Your part carries a satellite antenna on the plastic hood of a field robot, and the dome that covers it. The antenna weighs 420 g, is 120 across at its foot and 144 just above it, and screws in by a central M16 stem 26 long.

The dome is a thin shell, 182 outside and 177 inside at its rim, narrows upward by about 3 degrees a side, and gets glued on. Below, the part stands on four spacers, each 10 across and 4 high, on a 140 circle. M5 screws come up through them from inside the hood and reach 8 mm beyond the spacers; they mustn't stand out under the antenna. Foam between the spacers keeps water out of the hood, whose roof is 4 thick and has a 20 hole under the stem. Sun, rain and brushing shoots are the only loads. We need 40 a year.

The M5 screws lie at radius 70, under the antenna's overhanging rim, so their ends must stay inside the plate. A plate 10 thick takes the 8 mm of screw and keeps 2 in hand. It also gives the M16 stem 10 mm of thread, and the rest of the stem hangs free below for its cable.

The disc is turned from a slug of 6061 aluminium, then drilled and tapped: threads cut in plastic would creep under the hood's heat.

Its edge has one step. The lower 4 mm are 180 across and carry the dome's rim. Above, a spigot of 176 stands 6 high inside the dome, with 0.5 of room for adhesive at its foot and about 0.15 at its top, where the dome has narrowed. The shoulder stays 1 mm inside the dome's outer face, so the rim drips clear. Powder coating protects it. The five threads and the spigot's side are masked: a coat of about 0.08 would clog the threads and take half the room at the spigot's top.

The part in CadQuery (millimetres):

```python
"""Dome base."""

import cadquery as cq

DOME_D = 182
DOME_T = 2.5
DOME_PCD = 140
DOME_BASE_T = 10
DOME_SEAT = 4
ANTENNA_STEM = (16, 26)  # its socket ends below the roof, at whatever angle the antenna comes tight

spigot = DOME_D / 2 - DOME_T - 0.5
base = (
    cq.Workplane("XY")
    .circle(DOME_D / 2 - 1)
    .extrude(DOME_SEAT)
    .faces(">Z")
    .workplane()
    .circle(spigot)
    .extrude(DOME_BASE_T - DOME_SEAT)
    .faces(">Z")
    .workplane()
    .hole(ANTENNA_STEM[0])
    .faces(">Z")
    .workplane()
    .polarArray(DOME_PCD / 2, 45, 360, 4)
    .hole(5)
)

result = base
```
